A 25 kg battery stands on the floor plate of an indoor carrier between two steel ribs. I need the piece that fixes its sheet-steel hood to a rib, one on each side.

Measured from the vehicle's centreline, the hood's side is at 113 and the rib covers 114.5 to 124. The rib's top edge is 34 below the hood's top. It has two M4 threads along its middle, 56 apart. The hood is 1.5 thick and gets its paint after this piece is on.

The floor takes the weight. Braking at 1 m/s² down a 5% slope pushes the pack with 37 N, shared by both sides. The screws must be reachable from above, since the battery is lifted out for service.

About 19 N a side is next to nothing, so thin sheet will do: DC01, 1.52 thick, laser-cut and bent to an angle 92 long. The upright leg, 24 high, lies against the hood and is spot-welded to it, so no screw enters the battery. It fits within the 34 of hood above the rib. The other leg reaches out 23 across the rib's edge, where two M4 screws go in from above.

The holes are 4.5 across and 56 apart. The rib's middle is only 6.3 from the hood's side, which puts each hole's edge 1 mm from the bend. Cut in the flat, such holes would be pulled oval, so they are drilled after bending.

The ear is coated together with the hood.

The model, in CadQuery:

```python
"""Battery ear. The origin lies on the hood's side, 113 from the vehicle's centreline, level with the rib's top edge and midway between the holes; x runs along the rib, y outwards, z up."""

import cadquery as cq

T_SKIN = 1.52
T_RIB = 9.53
CLEAR = {3: 3.4, 4: 4.5, 5: 5.5, 6: 6.6, 8: 9}
SIDES = (-1, 1)                      # the two ends of the ear
RIB_Y = 114.5
PACK_W = 226
EAR_L = 92
EAR_W = 23
EAR_PITCH = 56


def angle_section(plane, across, up, t):
    """A bend of 90 degrees, inside radius t: the heel at the plane's origin, legs along its x and y."""
    return (
        cq.Workplane(plane)
        .moveTo(2 * t, 0)
        .lineTo(across, 0)
        .lineTo(across, t)
        .lineTo(2 * t, t)
        .tangentArcPoint((t, 2 * t), relative=False)
        .lineTo(t, up)
        .lineTo(0, up)
        .lineTo(0, 2 * t)
        .tangentArcPoint((2 * t, 0), relative=False)
        .close()
    )


ear = angle_section("YZ", EAR_W, 24, T_SKIN).extrude(EAR_L / 2, both=True)

holes = (
    cq.Workplane("XY")
    .pushPoints([(s * EAR_PITCH / 2, RIB_Y + T_RIB / 2 - PACK_W / 2) for s in SIDES])
    .circle(CLEAR[4] / 2)
    .extrude(T_SKIN)
)

result = ear.cut(holes)
```
